Design the removable floor of a cargo bay that carries 75 kg, above a vehicle's battery. Take the middle of the front cross tube's rear face as datum. Two rails, 25 mm wide with inner faces 496 mm apart, run back from it to another cross tube, whose face is at 431 mm. M6 threads lie in the rails' tops, 260.5 mm each side, at 47 and 357 mm; the welded frame may put them half a millimetre out. Side panels begin 272 mm from the centreline. An aluminium tube rib, 25 mm square and 488 mm long, will be welded under the floor at 215 mm and rests on seats at the rails. Foam must seal the floor against both cross tubes. Staff lift it out by hand from the right. Fifty are needed each year.

A plain sheet won't do: 2 mm aluminium over 496 mm would sag by about 60 mm under 750 N. The rib carries the middle, and I turn both ends of the sheet down by 20 mm to stiffen the edges.

These lips stand 2 mm from the cross tubes, so they also give the foam a flat face to be squeezed against. They are 482 mm wide and pass between the rails with 7 mm to spare on each side. Foam on the lips alone therefore can't seal the four corners: the 7 mm beside each lip's end and a relief cut of 3 x 7 mm in the sheet would leave a way down to the battery. So a soft foam block fills each corner between rail and cross tube. It is 9 mm wide, 14 mm long and 20 mm high: the lip's end presses 2 mm into its side, and it reaches 5 mm past the relief cut. It is stuck to the frame so that it stands 2 mm above the rail and the floor squeezes it.

The floor is 2 mm 5052, which folds well and welds to the aluminium rib; it is laser-cut, folded, and coated after welding. At 543 mm wide it covers nearly the whole top of both rails, so the load goes straight down into them.

Four 7.5 mm holes for M6 screws take up the frame's welding errors. A 25 mm finger hole near the right side lets one person lift the floor; a rubber plug closes it.

The part in FreeCAD (millimetres):

```python
"""Rear floor. x points to the left, y to the rear and z up; the brief's datum lies at (0, 13, 509.5), and the rails' tops at z = 522."""

import math
import FreeCAD as App
import Part
from FreeCAD import Vector

ALLOY = 2  # aluminium of lids, floors and belly
TUBE = 25
SEAM = 0.05  # each welded edge of a panel stands back by this much
M6_LOOSE = 7.5
DECK_Z = 522
FRAME_X = 273  # outer face of the rails and posts
BAY_FRONT, BAY_REAR = -12, 469  # bulkhead faces
FOOT = 25
RAIL_HOLES = (60, 370)
RAIL_X = FRAME_X - TUBE / 2


def other(point):
    """The same point on the other side of the rover."""
    return Vector(-point.x, point.y, point.z)


def across(*points):
    """A symmetric outline from its left half."""
    return [*points, *[other(p) for p in reversed(points)]]


def folded_lip(y, way, half_width):
    """A lip along x with its bend, whose outer face lies at y; way points into the floor."""
    radius = ALLOY  # inside the bend
    centre = Vector(-half_width, y + way * (radius + ALLOY), DECK_Z - radius)
    bottom = DECK_Z - FLOOR_LIP + SEAM

    def on_bend(r, angle):
        a = math.radians(angle)
        return centre + Vector(0, -way * r * math.cos(a), r * math.sin(a))

    outer = [on_bend(radius + ALLOY, angle) for angle in (90, 45, 0)]
    inner = [on_bend(radius, angle) for angle in (0, 45, 90)]
    profile = Part.Wire([
        Part.Arc(*outer).toShape(),
        Part.makeLine(outer[2], Vector(-half_width, outer[2].y, bottom)),
        Part.makeLine(Vector(-half_width, outer[2].y, bottom), Vector(-half_width, inner[0].y, bottom)),
        Part.makeLine(Vector(-half_width, inner[0].y, bottom), inner[0]),
        Part.Arc(*inner).toShape(),
        Part.makeLine(inner[2], outer[0]),
    ])
    return Part.Face(profile).extrude(Vector(2 * half_width, 0, 0))


FLOOR_LIP = 20
FLOOR_GAP = 2
FINGER_HOLE = 25
FLOOR_X = FRAME_X - TUBE - 4
floor_ends = (BAY_FRONT + FOOT + FLOOR_GAP, BAY_REAR - FOOT - FLOOR_GAP)
floor_screws = [(side * RAIL_X, y) for y in RAIL_HOLES for side in (1, -1)]
floor_rib = sum(floor_ends) / 2
finger_hole = (25 - FLOOR_X, floor_rib + 50)  # near the right side, from which the floor is lifted

halves, lips = [], []
lip_x = FLOOR_X - 3 - SEAM
for y, way in zip(floor_ends, (1, -1)):
    halves.append([
        Vector(lip_x, y + 2 * ALLOY * way, DECK_Z),
        Vector(lip_x, y + (7 + SEAM) * way, DECK_Z),
        Vector(FLOOR_X + SEAM, y + (7 + SEAM) * way, DECK_Z),
        Vector(FLOOR_X + SEAM, y + SEAM * way, DECK_Z),
        Vector(FRAME_X - 1.5 - SEAM, y + SEAM * way, DECK_Z),
    ])
    lips.append(folded_lip(y, way, lip_x))  # foam blocks on the frame seal the corners beside its ends

outline = across(*halves[0], *reversed(halves[1]))
panel = Part.Face(Part.makePolygon([*outline, outline[0]])).extrude(Vector(0, 0, ALLOY))
panel = panel.multiFuse(lips).removeSplitter()

holes = [Part.makeCylinder(M6_LOOSE / 2, 3 * ALLOY, Vector(x, y, DECK_Z - ALLOY)) for x, y in floor_screws]
holes.append(Part.makeCylinder(FINGER_HOLE / 2, 3 * ALLOY, Vector(*finger_hole, DECK_Z - ALLOY)))

result = panel.cut(holes)
Part.show(result)
```
